Design the seal between a drone's hub plate and the plastic canopy over it. Spray, dust and a daily hosing must stay out of the electronics inside.

- The plate is flat and twelve-sided, 173 mm from centre to each flat. The flats face 0, 30, 60 degrees and so on. At 30, 150, 210 and 330 degrees an ear for a leg reaches 7.5 mm beyond the flat.
- The canopy's rim is 2 mm thick, and its outside lies 171 mm from the centre at each flat. It stands 2 mm above the plate. At 0, 60, 120 degrees and so on it is notched for the arms; there the flat undersides of their fairings, 76 mm wide, take its place at the same height. A separate foam seal round each fairing closes the 2 mm between it and the notch's edge on either side, and its feet stand on this seal.
- Six metal lugs hold the rim at that height. They stand directly on the plate, are 18 mm wide and reach out to 169.1 mm. They sit on the flats at 30, 90, 150, 210, 270 and 330 degrees, shifted sideways by -28, -30, 28, -28, 30 and 28 mm (anticlockwise positive).
- The canopy is removed for service, and the seal should stay on the plate.
- 300 a year.

A soft strip has to fill a fixed 2 mm gap, so I take 3 mm closed-cell EPDM sheet, which the rim squeezes by a third. Closed cells do not soak up spray. The sheet is self-adhesive and stays on the plate when the canopy comes off.

It is one ring without joints, laser-cut, since every joint would be a possible leak. The outside follows the plate's flats at 173 mm, straight across the ears, and the ring is 5 mm wide. The rim presses between 169 and 171 mm, so foam remains on both sides of it if the canopy sits slightly off.

The lugs must stand on metal, or the foam would set the rim's height. Each one gets a notch 20 mm wide, cut out to 170 mm. That gives the lug 0.9 mm of room outward and 1 mm on each side. The canopy can shift 0.2 mm on its M3 screws in 3.4 mm holes, which leaves at least 0.7 mm for the foam, as it is stuck on by hand. A notch out to only 169.2 mm would keep more foam under the rim, but with 0.1 mm of room a lug could land on it. Outside each notch 3 mm of unbroken foam remains, under the outer 1 mm of the rim, or 0.8 mm where the canopy has shifted inward. Foam stuck on too far out takes its own error off that as well, and 0.7 mm would leave only 0.1 mm under the rim. So the ring must be laid flush with the plate's flats.

CAD program (build123d, mm):

```python
"""Rim gasket. Stuck on the bottom plate, under the canopy's rim and the fairings"""

import math
from build123d import *

FOAM_T = 3
LEDGE_R = 173
CANOPY_R = 171
CANOPY_WALL = 2
CANOPY_CORNER = 12
GASKET_W = 5
LUG_SIDES = (-28, -30, 28, -28, 30, 28)
LUG_SCREW_R = 160
LUG_W = 18
LUG_FACE = CANOPY_R - CANOPY_WALL - LUG_SCREW_R
LUG_ROOM = 1  # for the canopy's shift on its screws, and for foam stuck on by hand
CUT = Mode.SUBTRACT


def polar(r, angle):
    return r * math.cos(math.radians(angle)), r * math.sin(math.radians(angle))


def outline(points, plane=Plane.XY, corner=0):
    with BuildSketch(plane) as shape:
        with BuildLine():
            Polyline(*points, close=True)
        make_face()
        if corner:
            fillet(shape.vertices(), corner)
    return shape.sketch


def twelve_sides(apothem, z=0, corner=CANOPY_CORNER):
    return outline([polar(apothem / math.cos(math.radians(15)), 15 + 30 * k) for k in range(12)], Plane.XY.offset(z), corner)


def turned_to(angle, x, y):
    return tuple(Vector(x, y).rotate(Axis.Z, angle))[:2]


LUG_SCREWS = [turned_to(30 + 60 * k, LUG_SCREW_R, side) for k, side in enumerate(LUG_SIDES)]

with BuildPart() as gasket:
    with BuildSketch():
        add(twelve_sides(LEDGE_R))
        add(twelve_sides(LEDGE_R - GASKET_W), mode=CUT)
        with Locations(*[Pos(x, y) * Rot(0, 0, 30 + 60 * k) for k, (x, y) in enumerate(LUG_SCREWS)]):
            Rectangle(2 * (LUG_FACE + LUG_ROOM), LUG_W + 2 * LUG_ROOM, mode=CUT)
    extrude(amount=FOAM_T)

result = gasket.part
```
